In the drive of a driverless truck, a motor pinion turns an upright shaft through this gear, at 4:1. Heights count from the top face of a spacer on that shaft, where the gear stands. The pinion has 25 teeth of module 1.25, is 78.125 mm away and reaches from 17.5 to 33.5 mm. The shaft's seat is ground to 22.025 mm, with a 6 × 6 × 32 key standing 2.5 mm out of it. A thin grease ring under the upper bearing's inner ring rests on the gear at 34.45 mm. The housing leaves 130 mm of diameter between 16 and 35 mm, and 52 mm below that. The gear passes 20 N m rated, 50 N m peak and 64 N m when the brake stops the truck alone, in an oil bath. We build 400 drives a year.

Ratio and centre distance call for 100 teeth, 127.5 mm over the tips, which leaves 1.25 mm to the housing's wall. The teeth are 15 mm wide and lie within the pinion's 16, so small height errors don't shorten the contact.

The bore is ground to 22 mm, for 0.025 mm of interference. In the 38 mm hub that gives about 80 MPa of pressure and, at a friction of 0.1, some 190 N m, three times the brake's 64. The key is a second safeguard; alone it would bear 90 MPa.

The hub runs 18 mm down to the spacer, through the housing's narrow part, and a 32 mm shoulder rises to the grease ring. So the gear also sets the distance between the shaft's bearings.

It is turned from 16MnCr5, broached, hobbed and case hardened. The brake's 1 kN on the teeth makes a contact stress of about 790 MPa, which a hardened case bears easily.

The model, in build123d:

```python
"""First gear. Pressed on over its key; the hub stands between the spacer and the grease ring. z = 0 is the teeth's lower face, 18 mm above the spacer."""

import math
from build123d import *

def sin(degrees):
    return math.sin(math.radians(degrees))


def cos(degrees):
    return math.cos(math.radians(degrees))


def tan(degrees):
    return math.tan(math.radians(degrees))


def polar(radius, degrees, x=0):
    return (x + radius * cos(degrees), radius * sin(degrees))


SIDES = (-1, 1)
RING_Z = 277
GEAR_MODULE = 1.25
GEAR_TEETH = 100
GEAR_Z = 248
GEAR_W = 15
END_SHIM = 0.5
UPPER_TAPER = (15, 35, 11.75, 11, 10)
UPPER_CUP_Z, GREASE_RING_T = RING_Z - END_SHIM, 0.3
GEAR_BORE = 22
GEAR_HUB = (38, 18)
UPRIGHT_KEY = (6, 6, 32)
GEAR_HUB_LOW, GEAR_HUB_TOP = GEAR_Z - GEAR_HUB[1], UPPER_CUP_Z - UPPER_TAPER[2] - GREASE_RING_T
UPRIGHT_KEYWAY = 2.8
BACKLASH = 0.1


def block(x0, x1, y0, y1, z0, z1, mode=Mode.ADD):
    with Locations(((x0 + x1) / 2, (y0 + y1) / 2, (z0 + z1) / 2)):
        Box(abs(x1 - x0), abs(y1 - y0), abs(z1 - z0), mode=mode)


def section(*points):
    """The half section of a round piece through (diameter, z); a third number chamfers that corner."""
    corners = [Vector(p[0] / 2, p[1]) for p in points]
    path = []
    for k, (p, corner) in enumerate(zip(points, corners)):
        near = (corners[k - 1], corners[(k + 1) % len(corners)])
        path += [corner + (n - corner).normalized() * p[2] for n in near] if len(p) > 2 else [corner]
    with BuildSketch(Plane.XZ) as half:
        Polygon(*path, align=None)
    return half.sketch


def flank_points(module, teeth, shift=0, thin=BACKLASH, top=1):
    """An involute flank from its foot to the tip, as (radius, degrees from the tooth's middle)."""
    r = module * teeth / 2
    base, root, tip = r * cos(20), r - module * (1.25 - shift), r + module * (top + shift)
    half = (module * (math.pi / 2 + 2 * shift * tan(20)) - thin) / 2 / r + tan(20) - math.radians(20)
    foot = max(base, root + 0.25 * module)
    radii = [foot + (tip - foot) * (k / 4) ** 1.4 for k in range(5)]
    return root, [(q, math.degrees(half - math.tan(math.acos(base / q)) + math.acos(base / q))) for q in radii]


def toothed(module, teeth, inside=0, thin=BACKLASH, top=1):
    """The outline of a spur gear or a spline, with a tooth on +x."""
    root, side = flank_points(module, teeth, thin=thin, top=top)
    heel = min(side[0][1] + math.degrees(0.15 * module / root), 170 / teeth)
    with BuildSketch() as face:
        edges = []
        for a in (360 * k / teeth for k in range(teeth)):
            rising, falling = ([polar(r, a + s * w) for r, w in side] for s in SIDES)
            edges += [Edge.make_line(polar(root, a - heel), rising[0]), Edge.make_spline([Vector(p) for p in rising]), Edge.make_line(rising[-1], falling[-1]),
                      Edge.make_spline([Vector(p) for p in falling[::-1]]), Edge.make_line(falling[0], polar(root, a + heel)),
                      Edge.make_line(polar(root, a + heel), polar(root, a + 360 / teeth - heel))]
        add(Face(Wire(edges), [Wire.make_circle(inside / 2)] if inside else []))
    return face.sketch


def hub_keyway(bore, width, deep, z0, z1):
    block(0, bore / 2 + deep, -width / 2, width / 2, z0, z1, Mode.SUBTRACT)


low, top = GEAR_HUB_LOW - GEAR_Z, GEAR_HUB_TOP - GEAR_Z
with BuildPart() as gear:
    revolve(section((GEAR_BORE, low, 1), (GEAR_HUB[0], low, 1), (GEAR_HUB[0], 0, 2), (100, 0), (100, GEAR_W), (32, GEAR_W), (32, top), (GEAR_BORE, top)), Axis.Z)
    hub_keyway(GEAR_BORE, UPRIGHT_KEY[0], UPRIGHT_KEYWAY, low, top)
    extrude(toothed(GEAR_MODULE, GEAR_TEETH, 90), amount=GEAR_W)

result = gear.part
```
